- Last mechanical stop under a carriage that travels down a column, if its limit switches fail.
- Datum: middle of the column's front face at the foot plate's upper face; x sideways, y back, z up.
- The carriage must come to rest with its two landing faces at z = 35. They cover x = ±308 to ±328, y = -59 to 91.
- Wipers and their screws hang 17 below those faces, at x = ±273 to ±330, y = -14 to 46. They must touch nothing.
- Load: 14.7 kN arriving at 16 mm/s, possibly on one side only.
- The foot plate is flat here and can be welded to. There is free room forward to y = -150, but for a grease nipple at x = 0, y = -95, which stands 13 high.
- 20 a year; painted, indoors.

The stop height of 35 mm is also a common square bar size, so a sawn length of 35 x 35 mm S235 needs no machining at all. One bar, 680 mm long, serves both sides. It reaches 12 mm past each landing face and puts both at the same height in one setting.

The wipers decide where it stands. With the bar from y = -70 to -35 there are 21 mm between it and the wipers, while 24 mm of each landing face still lies over it. The contact is 20 x 24 = 480 mm², so the whole 14.7 kN on one side gives 31 MPa.

The speed does no harm: 1,500 kg at 16 mm/s carries 0.2 J. Steel on steel makes a short, hard blow of that. If the bar alone took it up, as a spring of 480 mm² and 35 mm height (2,900 kN/mm), it would peak at 34 kN. With the whole weight on top that is about 100 MPa, and S235 yields at 235. A rubber buffer would only make the stopping height uncertain. The bar is welded to the foot along its length.

The part in FreeCAD (millimetres):

```python
"""Foot stop. y = 0 is the bar's front face, which stands at y = -70 from the column's front face; x and z are as in the brief."""

import FreeCAD as App
import Part
from FreeCAD import Vector

OVERRUN = 15  # from each switch on to its hard stop
FOOT_TOP = 450
SADDLE_Z, SADDLE_LOW = 3175, 1090
LIFT_DOWN = SADDLE_Z - SADDLE_LOW + OVERRUN
SADDLE_H = 1020
ANGLE_LEG = 80
GUIDE_REACH = SADDLE_H / 2 + ANGLE_LEG
FOOT_STOP_L = 680
FOOT_STOP_H = SADDLE_Z - LIFT_DOWN - GUIDE_REACH - FOOT_TOP

result = Part.makeBox(FOOT_STOP_L, FOOT_STOP_H, FOOT_STOP_H, Vector(-FOOT_STOP_L / 2, 0, 0))
Part.show(result)
```
